A child of up to 25 kg sits on this seat of a pedal tricycle, leans on its back, and a parent carries the tricycle by it. It rests on two level steel tubes of 16 mm diameter that run fore and aft; taking as datum the point midway between their 6.6 mm upright bolt holes, at the height of the tube centres, the tubes lie 40 mm to each side and stay straight from 56 mm ahead to 24 mm behind, and the sitting surface should be 10 to 25 mm up. It takes 250 N downwards and 200 N rearwards at 108 mm up, must have no sharp edges or standing water-traps of bare metal, and is wanted 60,000 times a year.

At 60,000 a year a one-piece PP moulding is the cheapest shell that can be both pan and backrest. The wall is 3 mm, and a rim rolled over at 12 mm radius stiffens the backrest and gives the child a round edge. The pan lies 16 mm above the tube centres, with a grid of ribs under it whose saddles bear on the tubes.

The rearward push levers over the last cross rib, 21 mm behind the bolts: 200 × 100 / 21 = 950 N on two M6 bolts. Their heads sit in wells 5 mm deep, out of the child's way, and the well floors rest straight on the tubes, so tightening does not bend the pan.

An oval opening through the backrest, about 138 mm wide, takes an adult's hand, and its edge is rolled too. Behind the roll, the free edges of the opening's flange and of the rim's skirt are rounded to 1 mm radius. Cut off plain, they would miss the brief's ban on sharp edges: at the top of the opening, where the carrying fingers press, the flange ends in a corner of about 45 degrees. I lean the mould's pull 20 degrees forward, so the opening forms without a slide, and draft the ribs along the same direction.

The part in CadQuery (millimetres):

```python
"""Seat. The origin is midway between the bolt holes at the top of the pan, 16 mm above the tube centres; x runs rearward, z up."""

from math import asin, atan2, cos, hypot, pi, radians, sin, tan
import cadquery as cq

HOOP_D = 16
RAIL_Y = 40
RAIL_Z = 282
PAN_Z, SEAT_WALL, ROLL_R, SEAT_BOLT_X, WELL_DEPTH, SEAT_PULL = 298, 3, 12, 339, 5, 20
SEAT = [(264, 0, 244, 0, 303, 18), (264, 35, 243, 42, 302, 17), (270, 60, 251, 78, 300, 16), (290, 78, 281, 103, 302, 21), (321, 87, 319, 116, 310, 27),
        (353, 87, 359, 118, 329, 25), (379, 75, 399, 105, 355, 21), (394, 52, 435, 80, 379, 19), (399, 26, 458, 43, 392, 18), (400, 0, 465, 0, 396, 18)]
SEAT_BASE, CROSS_RIBS, LONG_RIBS, RIB_DEPTH = PAN_Z - 55, (-48, -20, 18), (8, 26, 54), 23
HANDLE_AT, HANDLE_SIZE, HANDLE_DROOP, HANDLE_R, BACK_LEAN = (437, 0, 345), (24, 69), 19, 9, 36
EDGE_R = 1  # on the free edges of the skirt and of the opening's flange
PULL = cq.Vector(-sin(radians(SEAT_PULL)), 0, cos(radians(SEAT_PULL)))
HANDLE_FACE = cq.Vector(-cos(radians(BACK_LEAN)), 0, sin(radians(BACK_LEAN)))
SIDES = (-1, 1)


def polar(r, angle):
    return r * cos(radians(angle)), r * sin(radians(angle))


def rod(at, way, d, length):
    """A round bar or hole from a point."""
    return cq.Workplane(obj=cq.Solid.makeCylinder(d / 2, length, at, way))


def turned(points):
    """An outline of (radius, z), revolved about z."""
    return cq.Workplane("XZ").polyline(points).close().revolve(360, (0, 0, 0), (0, 1, 0))


def ring(points):
    return cq.Wire.assembleEdges([cq.Edge.makeSpline(points, periodic=True, parameters=list(range(len(points) + 1)))])


def patches(rows, count):
    """A smooth solid through closed rows of points, its skin in so many strips."""
    def section(row):
        n, loop = len(row) // count, [*row, *row[:2]]
        ways = [(loop[j + 1] - row[j - 1]) * 0.5 for j in range(0, len(row) + 1, n)]
        return cq.Wire.assembleEdges([
            cq.Edge.makeSpline(loop[k * n:k * n + n + 1], tangents=ways[k:k + 2], parameters=list(range(n + 1)), scale=False)
            for k in range(count)
        ])
    return cq.Solid.makeLoft([section(row) for row in rows])


def both_sides(half):
    """A closed row of points from its half at +y."""
    return half + [cq.Vector(p.x, -p.y, p.z) for p in half[-2:0:-1]]


def at_parameter(edge, u):
    return edge.positionAt(u, mode="parameter")


def first_hit(face, at, way):
    """The first point where a line through a point meets the face."""
    line = cq.Edge.makeLine(at - way * 100, at + way * 100)
    return min((piece.endPoint() for piece in line.split(face).Edges()), key=lambda p: p.dot(way))


def even(grid, count=22):
    """Rows of points at even steps along smooth curves through the given rows: a loft through uneven ones bulges."""
    run = [0]
    for a, b in zip(grid, grid[1:]):
        run.append(run[-1] + sum((q - p).Length for p, q in zip(a, b)))
    curves = [cq.Edge.makeSpline(list(column), parameters=[r / run[-1] for r in run]) for column in zip(*grid)]
    return [[at_parameter(curve, k / (count - 1)) for curve in curves] for k in range(count)]


def inset(grid, depth):
    """Rows of points moved into the body by depth."""
    rows = []
    for i, row in enumerate(grid):
        before, after = grid[max(i - 1, 0)], grid[min(i + 1, len(grid) - 1)]
        normals = [((row[(j + 1) % len(row)] - p).normalized() + (p - row[j - 1]).normalized()).cross(after[j] - before[j]).normalized() for j, p in enumerate(row)]
        rows.append([p - n * depth for p, n in zip(row, normals)])
    return rows


def seat_rows():
    """For each station: from the pan up the wall, over the rolled rim and down the skirt."""
    z, columns = cq.Vector(0, 0, 1), []
    for px, py, cx, cy, cz, _ in SEAT:
        pan, crest = cq.Vector(px, py, PAN_Z), cq.Vector(cx, cy, cz)
        out, run = cq.Vector(cx - px, cy - py, 0).normalized(), hypot(cx - px, cy - py)
        rise, fall = min(1.35 * atan2(cz - PAN_Z, run), radians(62)), radians(82 - 17 * max(out.x, 0))
        roll = [crest + (z * (cos(a) - 1) - out * sin(a)) * ROLL_R for a in (rise - (rise + fall) * k / 6 for k in range(7))]
        reach = (roll[0] - pan).Length
        wall = cq.Edge.makeBezier([pan, pan + out * (0.3 * reach), roll[0] - (out * cos(rise) + z * sin(rise)) * min(0.35 * reach, 16), roll[0]])
        slant = out * cos(fall) - z * sin(fall)
        skirt = [roll[-1] + slant * s for s in (4, 9, 15, 22)]
        drop = [skirt[-1] + slant * ((skirt[-1].z - SEAT_BASE) / -slant.z * t) for t in (0.15, 0.4, 0.7, 1)]
        columns.append([at_parameter(wall, k / 8) for k in range(8)] + roll + skirt + drop)
    return even([both_sides(list(row)) for row in zip(*columns)], 36)


def opening_rows(depth):
    """A funnel through the backrest: it leaves the wall at a slight angle and rolls over into the pull."""
    skin = cq.Solid.makeLoft([ring(row) for row in seat_rows()[:18]])
    wall = next(face for face in skin.Faces() if face.geomType() == "BSPLINE")
    plane = cq.Plane(HANDLE_AT, (0, 1, 0), PULL)
    columns = []
    edge = [plane.toWorldCoords((HANDLE_SIZE[1] * c, HANDLE_SIZE[0] * s + HANDLE_DROOP * c * c, 0)) for c, s in (polar(1, a) for a in range(0, 360, 20))]
    for j, at in enumerate(edge):
        out = (edge[(j + 1) % len(edge)] - edge[j - 1]).cross(PULL).normalized()
        corner, beside = (first_hit(wall, at + out * k, PULL) for k in (0, 5))
        slope = asin((beside - corner).normalized().dot(PULL)) + radians(16)
        turn = pi / 2 - slope
        centre = corner - PULL * (HANDLE_R * tan(turn / 2) + 0.6) + out * HANDLE_R
        roll = [centre + (PULL * sin(a) - out * cos(a)) * (HANDLE_R - depth) for a in (0.04 + (turn - 0.04) * k / 5 for k in range(6))]
        lead = out * cos(slope) + PULL * sin(slope)
        rise = roll[-1] + lead * 6 + PULL * 1.5
        low, high = (p + PULL * ((level - (p - cq.Vector(HANDLE_AT)).dot(HANDLE_FACE)) / PULL.dot(HANDLE_FACE)) for p, level in ((roll[0], -32), (rise + out * 5, 42)))
        low = low - (out - HANDLE_FACE * out.dot(HANDLE_FACE)) * 1.5
        columns.append([low, (low + roll[0]) * 0.5, (low + roll[0] * 5) * (1 / 6), *roll, (roll[-1] + rise) * 0.5 - PULL * 0.3, rise, (high + rise * 3) * 0.25 + out * 2.5, high])
    return even([list(row) for row in zip(*columns)], 40)


def seat_body(depth):
    """The seat as a solid, with the backrest's opening rolled over along the mould's pull."""
    rows = inset(seat_rows(), depth)
    for i, z in ((0, PAN_Z - depth), (-1, SEAT_BASE)):
        rows[i] = [cq.Vector(p.x, p.y, z) for p in rows[i]]
    solid = cq.Workplane(obj=patches(rows, 6))
    return solid.cut(cq.Workplane(obj=patches(opening_rows(depth), 3))).translate((-SEAT_BOLT_X, 0, -PAN_Z))


def seat_trim():
    """What lies under the edges of the skirt and of the opening's flange."""
    rows = [[], [], [], []]
    for px, py, cx, cy, cz, skirt in SEAT:
        out = cq.Vector(cx - px, cy - py, 0).normalized()
        places = (cq.Vector(px, py, PAN_Z - RIB_DEPTH - 1) + out * 12, cq.Vector(cx, cy, cz - skirt) - out * 4,
                  cq.Vector(cx, cy, cz - skirt) + out * 110, cq.Vector(cx, cy, PAN_Z - 130) + out * 110)
        for row, p in zip(rows, places):
            row.append(p - cq.Vector(SEAT_BOLT_X, 0, PAN_Z))
    return cq.Workplane(obj=cq.Solid.makeLoft([ring(both_sides(row)) for row in rows], True))


def seat_wells(grow):
    """The two bolt wells."""
    well = turned([(0, -WELL_DEPTH - grow), (6.4 + 0.7 * grow, -WELL_DEPTH - grow), (8.8 + 0.9 * grow, -grow / 2), (0, -grow / 2)])
    return well.translate((0, -RAIL_Y, 0)).union(well.translate((0, RAIL_Y, 0)))


def seat_ribs():
    """A grid under the pan, drafted along the pull, with saddles that bear on the two tubes."""
    ribs, lean, height = cq.Workplane(), tan(radians(SEAT_PULL)), RIB_DEPTH + 45
    for x, y, length, width in [(x, 0, 0, 300) for x in CROSS_RIBS] + [(CROSS_RIBS[0] + 72, s * y, 144, 0) for y in LONG_RIBS for s in SIDES]:
        rib = (
            cq.Workplane("XY", origin=(x + RIB_DEPTH * lean, y, -RIB_DEPTH))
            .rect(length or 2.1, width or 2.1)
            .workplane(offset=height)
            .center(-height * lean, 0)
            .rect(length or 3.5, width or 3.5)
            .loft()
        )
        ribs = ribs.union(rib)
    saddle = (
        cq.Sketch()
        .push([(s * RAIL_Y, RAIL_Z - PAN_Z) for s in SIDES])
        .circle(HOOP_D / 2)
        .reset()
        .push([(s * RAIL_Y, RAIL_Z - PAN_Z - 5) for s in SIDES])
        .trapezoid(HOOP_D + 2, 10, 85)
        .reset()
        .clean()
    )
    return ribs.cut(cq.Workplane("YZ", origin=(-100, 0, 0)).placeSketch(saddle).extrude(200))


under = WELL_DEPTH + SEAT_WALL
trim = seat_trim()
shell = seat_body(0).cut(seat_body(SEAT_WALL)).cut(trim)

# the shell's free edges are those that lie on the trim; a short one there is only the trim's seam
free_edges = [
    edge for edge in shell.edges().vals()
    if edge.Length() > 2 * SEAT_WALL and trim.val().distance(cq.Vertex.makeVertex(*edge.positionAt(0.5).toTuple())) < 0.01
]

# the ribs are rooted in the wall and stop just short of its rounded edges
ribs = seat_ribs().intersect(seat_body(SEAT_WALL - 0.5)).cut(trim.translate((-1, 0, 0.5)))
part = shell.newObject(free_edges).fillet(EDGE_R).union(ribs).union(seat_wells(SEAT_WALL))

# grain of the pan
outline = ring(both_sides([cq.Vector(0.96 * (x - SEAT_BOLT_X), 0.97 * y, -1) for x, y, *_ in SEAT]))
pan = cq.Workplane(obj=cq.Solid.extrudeLinear(outline, [], cq.Vector(0, 0, 2)))
bolts = cq.Workplane("XY", origin=(0, 0, -1)).pushPoints([(0, s * RAIL_Y) for s in SIDES]).circle(10.6).extrude(2)
grain = cq.Workplane("XY").rarray(1, 5, 1, 33).rect(200, 3.6).extrude(0.4).intersect(pan).cut(bolts)

part = part.union(grain).cut(seat_wells(0))
for s in SIDES:
    part = part.cut(rod(cq.Vector(0, s * RAIL_Y, SEAT_WALL / 2 - under) - PULL * 5, PULL, 7.2, 10))

result = part
```
